This part joins a 1.2 t industrial robot to a concrete floor. The robot's cast foot is a cross along the diagonals, 850 mm from end to end, with its centre as datum. Eight M24 bolts come down through it in pairs 170 mm apart, each pair's middle 385 mm out on a diagonal; they reach 24 mm below the foot. Two 20 mm pins, 392 mm out on the 45° and 225° diagonals, reach 20 mm below it. An emergency stop tilts the robot with 20 kN m in any direction, and a crash of its swing twists it with 29 kN m. The floor space is 1.1 m square, indoors and dry. We need 300 a year.

The plate has to spread the tilting moment to anchors that a fitter can reach beside the foot. I put four 22 mm anchor holes at ±400 and ±425 mm, about 159 mm outside the foot's ends, in a plate of 900 × 950 mm.

Tilted along a diagonal, one anchor pulls 20 kN m / 1.17 m = 17 kN. That bends the corner with 2.7 kN m, or 57 MPa at 25 mm thickness. At 12 mm it would be near 250 MPa, beyond S235. The 25 mm also gives the M24 bolts a full diameter of thread, and they end inside the plate.

The twist puts 12.5 kN sideways on each anchor. If the pins alone took it into the plate, they would carry 37 kN each, 118 MPa.

The outline is laser-cut; bolt and pin holes are drilled, tapped and reamed in a jig so that every foot fits.

The part in CadQuery (millimetres):

```python
"""Floor plate."""

import math
import cadquery as cq


def polar(radius, angle):
    return (radius * math.cos(math.radians(angle)), radius * math.sin(math.radians(angle)))


FEET = (45, 135, 225, 315)
BOLT_RADIUS, BOLT_ANGLE = math.hypot(385, 85), math.degrees(math.atan2(85, 385))
FOOT_BOLTS = [polar(BOLT_RADIUS, a + side * BOLT_ANGLE) for a in FEET for side in (-1, 1)]
FOOT_PINS = [polar(392, a) for a in FEET[::2]]
FLOOR_SIZE, FLOOR_THICK = (900, 950), 25

plate = (
    cq.Workplane("XY")
    .box(*FLOOR_SIZE, FLOOR_THICK, centered=(True, True, False))
    .edges("|Z")
    .fillet(6)
)

# foot bolts
plate = plate.faces(">Z").workplane(origin=(0, 0, 0)).pushPoints(FOOT_BOLTS).hole(24)

# foot pins
plate = plate.faces(">Z").workplane(origin=(0, 0, 0)).pushPoints(FOOT_PINS).hole(20.1)

# anchors
plate = plate.faces(">Z").workplane(origin=(0, 0, 0)).rarray(2 * 400, 2 * 425, 2, 2).hole(22)

result = plate
```
